The lower bearing of our 48,000 rpm pump spindle needs a carrier that lets it slide axially while the carrier itself floats in rubber. We build 300 pumps a year.

Measure up from the shim it stands on, a ring 19 x 26 mm:
- **Bearing:** 22 mm outside, 7 mm high, underside at 2.7 mm. Its outer ring must slide freely but without rattle.
- **Wave spring:** 21.6 x 17.8 mm, directly under the outer ring. It is 1.2 mm high at its working load of 30 N, and the carrier takes its reaction.
- **Holder:** a 26.6 mm bore that runs up to 11.7 mm.
- **Damping:** two O-rings, 24 x 1.5 mm, between carrier and holder, level with the bearing.
- **Spindle nut:** its 11.5 mm boss turns through the middle from below.

Allow 51 N sideways, which is the whole 0.86 kg of rotating parts at 6 g. The space is under fore-vacuum, from 10 to 100 °C.

A sliding fit has to survive 80 K of warming. Round a steel bearing, an aluminium cup would open by 22 × 13e-6 × 80 = 0.023 mm, more than twice the 0.01 mm intended. 17-4PH grows almost as the bearing does, so the cup is turned from that.

- **Bore:** 22.01 mm, held to H6, so the spring can push the outer ring along it.
- **Floor:** 1.5 mm thick. With the 1.2 mm spring on it, the bearing comes at 2.7 mm. The 16 mm hole clears the turning boss by 2.25 mm and still leaves a ledge under the whole spring.
- **Outside:** 26.5 mm, so the cup can move 0.05 mm in any direction before metal meets metal.
- **Grooves:** two, 24 mm at the bottom and 2 mm wide. They leave 1.3 mm for the 1.5 mm cord, a 13% squeeze, and 1 mm of steel behind them.

At 11 mm high, the cup ends 0.7 mm below the holder's rim.

The model, in FreeCAD:

```python
"""Bearing cup."""

import FreeCAD as App
import Part
from FreeCAD import Vector

EDGE, FINE = 0.5, 0.3  # chamfers
SMALL_GLAND_W = 2
HOLDER_D = 30
LOWER = dict(z=33, bore=8, d=22, h=7, ball=4, inner_land=12.5, outer_land=17.6)  # bearing 608; z is its underside
LOWER_Z = LOWER["z"]
FLOAT = 0.1
DAMPERS, DAMPER_ROOM = (2, 6), 1.3  # heights over a bearing's underside; the rings are squeezed 13%
WAVE_H = 1.2
CUP_BORE, CUP_GROOVE, CUP_FLOOR, CUP_H = LOWER["d"] + 0.01, 24, 1.5, 11
CUP_D, CUP_Z = CUP_GROOVE + 2 * DAMPER_ROOM - FLOAT, LOWER_Z - WAVE_H - CUP_FLOOR
CUP_OUT = [(CUP_D, 0, FINE), (CUP_D, CUP_H, FINE)]
CUP_IN = [(CUP_BORE, CUP_H, EDGE), (CUP_BORE, CUP_FLOOR), (16, CUP_FLOOR), (16, 0)]


def corner(profile, i):
    """Corner i of a profile in the XZ plane: one point, or the two ends of its chamfer."""
    before, here, after = (Vector(p[0] / 2, 0, p[1]) for p in (profile[k % len(profile)] for k in (i - 1, i, i + 1)))
    ends = [here + (p - here).normalize() * size for size in profile[i][2:] for p in (before, after)]
    return ends or [here]


def section(profile):
    points = [p for i in range(len(profile)) for p in corner(profile, i)]
    return Part.Face(Part.makePolygon(points + points[:1]))


def band(inner, outer, z, height):
    return section([(outer, z), (outer, z + height), (inner, z + height), (inner, z)])


def turned(face):
    return face.revolve(Vector(0, 0, 0), Vector(0, 0, 1), 360)


def damper_grooves(inner, outer, bearing_z):
    return [turned(band(inner, outer, bearing_z + z - SMALL_GLAND_W / 2, SMALL_GLAND_W)) for z in DAMPERS]


cup = turned(section(CUP_OUT + CUP_IN))
for groove in damper_grooves(CUP_GROOVE, HOLDER_D, LOWER_Z - CUP_Z):
    cup = cup.cut(groove)

result = cup
Part.show(result)
```
